Stroke patients turn this plug with weak fingers to switch one digit of their training glove on or off. It fits a finished valve housing. Datum: centre of the airway, X along the flow when open, Z up to the fingers.

Housing:
- bore 7.4 mm, open at Z = 5.5, outside diameter 10.4 mm there;
- two quarter-circle notches from Z = 5.5 to 3.5, to stop a 2 mm wide key after 90 degrees;
- a rubber liner with a 5.1 mm bore, Z = -2.6 to 2.6;
- a floor from Z = -4.5 to -6 with a 5.3 mm hole. Two detent ribs stand in it on the Y axis, 4.6 mm across their tips.

Needs:
- a 2 mm airway;
- fitted by pushing in, with no further part to retain it;
- friction of about 0.03 N m, to be turned by two fingertips;
- its setting visible at a glance.

150,000 a year.

Friction sets the handle. Two wings spanning 26 mm need only 0.03 / 0.026 = 1.2 N from each fingertip. They lie along the airway, so wings in line with the tube mean open.

The 5.5 mm spindle presses outward on the 5.1 mm liner and seals round a 2 mm cross hole. Two keys under the hub, 10.2 mm across, meet the ends of the housing's notches.

To hold the plug without another part, its foot ends in a 6.1 mm bead that snaps through the 5.3 mm hole. Two crossed slits, 1 mm wide, and a hollow centre divide it into four springy fingers. The bead is cut flat beside the slits, 5.1 mm across, so that it passes the detent ribs before the fingers close on each other. Once home, the ribs click into the slits every quarter turn.

It is moulded in acetal, which springs and slides well. The hub is hollowed to 6.4 mm, which avoids a thick lump that would sink.

CAD program (FreeCAD, mm):

```python
"""Valve plug. The bead is flat beside each slit, so that it passes the detent ribs before its four fingers meet."""

import math
import FreeCAD as App
import Part
from FreeCAD import Vector

DRAFT, CORE_DRAFT = 1, 0.6
BARB = (4.3, 4.8, 2)
VALVE_D = 10.4
VALVE_BOTTOM = -6
VALVE_TOP = 5.5
VALVE_EDGE = 0.6
WING_SPAN, WING_ROOT, WING_TIP, WING_H, HUB_TOP, HUB_HOLE = 26, 4.4, 2.8, 3.5, 11, 6.4
VALVE_BORE = 7.4
FLOOR_HOLE = 5.3
KEY_W = 2
KEY_H = 2
LINER_L = 5.2
SPINDLE_D, BEAD, BEAD_L, BEAD_FLATS, SLIT = 5.5, 0.4, 1.8, 5.1, 1  # the plug's spindle and its snap
PLAY = 0.15

Z = Vector(0, 0, 1)


def turned(profile):
    """A solid of revolution from (along, radius) points."""
    points = [Vector(r, 0, z) for z, r in profile]
    return Part.Face(Part.makePolygon(points + points[:1])).revolve(Vector(), Z, 360)


def spread(length):
    """What a core pin or rib gains on each side over its length."""
    return abs(length) * math.tan(math.radians(CORE_DRAFT))


def post(start, end, d):
    """A drafted boss or hole along Z, d across at its end."""
    return Part.makeCone(d / 2 + spread(end - start), d / 2, abs(end - start), Vector(0, 0, start), Vector(0, 0, end - start))


def rib(start, end, length, width):
    """A drafted rib or pocket along Z, length by width at its end."""
    outlines = []
    for z, gain in ((start, spread(end - start)), (end, 0)):
        x, y = length / 2 + gain, width / 2 + gain
        outlines.append(Part.makePolygon([Vector(-x, -y, z), Vector(x, -y, z), Vector(x, y, z), Vector(-x, y, z), Vector(-x, -y, z)]))
    return Part.makeLoft(outlines, True, True)


def wing_outline(z, inset):
    """The wing on +X, from the axis to its rounded tip, drawn in by inset."""
    slope = math.atan2((WING_ROOT - WING_TIP) / 2, WING_SPAN / 2)
    r = WING_TIP * 0.4
    x = WING_SPAN / 2 - r
    y = WING_ROOT / 2 - x * math.tan(slope) - r / math.cos(slope)
    root = WING_ROOT / 2 - inset / math.cos(slope)
    r -= inset
    turn = math.pi / 2 - slope
    corner = [(x + r * math.cos(a), y + r * math.sin(a)) for a in (0, turn / 2, turn)]
    tip, mid, side = [Vector(px, py, z) for px, py in corner]
    low_tip, low_mid, low_side = [Vector(px, -py, z) for px, py in corner]
    top, bottom = Vector(0, root, z), Vector(0, -root, z)
    return Part.Wire([c.toShape() for c in (
        Part.LineSegment(bottom, low_side),
        Part.Arc(low_side, low_mid, low_tip),
        Part.LineSegment(low_tip, tip),
        Part.Arc(tip, mid, side),
        Part.LineSegment(side, top),
        Part.LineSegment(top, bottom),
    )])


HUB_BOTTOM = VALVE_TOP + 0.2
PLUG_END = VALVE_BOTTOM - 0.2 - BEAD_L


def plug_hollows():
    """The hollow in the hub, and the slit hollow that lets the bead spring."""
    upper = post(HUB_TOP + 1, HUB_BOTTOM + 1.5, HUB_HOLE).fuse(
        post(HUB_BOTTOM + 1.5, BARB[2] / 2 + 1.3, SPINDLE_D - 2.5))
    slit = rib(PLUG_END - 1, -LINER_L / 2, VALVE_D, SLIT)
    lower = post(PLUG_END - 1, -LINER_L / 2, FLOOR_HOLE - 2.2).multiFuse([slit, slit.rotated(Vector(), Z, 90)])
    return upper, lower


foot, spindle, collar, bead = FLOOR_HOLE / 2 - PLAY, SPINDLE_D / 2, VALVE_BORE / 2 - 0.05, FLOOR_HOLE / 2 + BEAD
plug = turned([(PLUG_END, 0), (PLUG_END, foot - 0.1), (PLUG_END + BEAD_L - 0.4, bead), (PLUG_END + BEAD_L, bead), (PLUG_END + BEAD_L, foot),
               (-LINER_L / 2 - 0.8, foot), (-LINER_L / 2, spindle), (VALVE_TOP - KEY_H - 0.2, spindle), (VALVE_TOP - KEY_H - 0.2, collar), (HUB_BOTTOM, collar), (HUB_BOTTOM, 0)])
around = Part.makeCylinder(VALVE_D / 2, BEAD_L, Vector(0, 0, PLUG_END))
flats = Part.makeBox(BEAD_FLATS, BEAD_FLATS, BEAD_L, Vector(-BEAD_FLATS / 2, -BEAD_FLATS / 2, PLUG_END))
plug = plug.cut(around.cut(flats))

wing = Part.makeLoft([wing_outline(HUB_TOP - WING_H, 0), wing_outline(HUB_TOP, WING_H * math.tan(math.radians(DRAFT)))], True, True)
# the top edges, but not the one at the axis
wing = wing.makeFillet(VALVE_EDGE, [e for e in wing.Edges if e.BoundBox.ZMin > HUB_TOP - 0.01 and e.CenterOfMass.x > 0.01])

hub = post(HUB_BOTTOM, HUB_TOP, VALVE_D)
hub = hub.makeFillet(VALVE_EDGE, [e for e in hub.Edges if e.BoundBox.ZMin > HUB_TOP - 0.01])

key = Part.makeBox(VALVE_D - 0.2, KEY_W, KEY_H, Vector(-(VALVE_D - 0.2) / 2, -KEY_W / 2, HUB_BOTTOM - KEY_H))

plug = plug.multiFuse([hub, wing, wing.rotated(Vector(), Z, 180), key]).removeSplitter()
for hollow in plug_hollows():
    plug = plug.cut(hollow)
plug = plug.cut(Part.makeCylinder(BARB[2] / 2, VALVE_D, Vector(-VALVE_D / 2, 0, 0), Vector(1, 0, 0)))

result = plug.removeSplitter()
Part.show(result)
```
